Two of these rods carry the fuel tray of a charcoal grill, so 40,000 a year. Each is welded at its ends into two lift arms, 2.5 mm thick, with 10.1 mm holes and outer faces 747.4 mm apart. Nothing may stand out beyond those faces.

The tray sits on the rod through four runners with 11 mm slots. Measured from the rod's middle they are at −295, −103, 89 and 281 mm. The front rod takes most of the weight: 54 N with 40 N of fuel heaped on.

Only one of the two arms is driven. The other, 70 mm long from pivot to rod, is turned through the rod, which brings up to 1.9 N m of twist. The rod hangs just under burning charcoal and should weigh little, since it is lifted by hand.

Holes and slots settle the outside at 10 mm; what is left to choose is wall and steel. I take S235 tube with a 1.5 mm wall, sawn to 747.4 mm so that its ends are flush with the arms.

The four runners give about 4.9 N m at the middle. On a section modulus of 75 mm³ that is 65 MPa, which leaves room for the strength steel loses when hot. A solid bar would have a third more modulus for twice the metal.

The twist adds 13 MPa and turns the far arm about 1.4° behind the driven one, or 1.7 mm at the tray. That is small enough to keep the coals level.

The tube has no holes or bends. It is coated with heat-resistant powder after the arms are welded on.

The model, in OpenSCAD:

```openscad
// Cross rod. It runs along +Z from the end that lies at -373.7 mm in the brief, which measures from the middle.

$fn = 96;

Y = 385;
T = 0.8;
CLIP_T = 1.5;
EMBOSS = 3;  // how far the firebox's end walls are pressed outward
ROD = 10;
POST_H = 10.5;
ARM_PLAY = 1.5;
WALL_Y = Y + EMBOSS - T;  // inside of the firebox's end wall, from the rod's middle
ARM_Y = WALL_Y - CLIP_T - POST_H - ARM_PLAY;  // outer face of the arms
TUBE_WALL = 1.5;
d = ROD;
bore = ROD - 2 * TUBE_WALL;
length = 2 * ARM_Y;

linear_extrude(length)
    difference() {
        circle(d = d);
        circle(d = bore);
    }
```
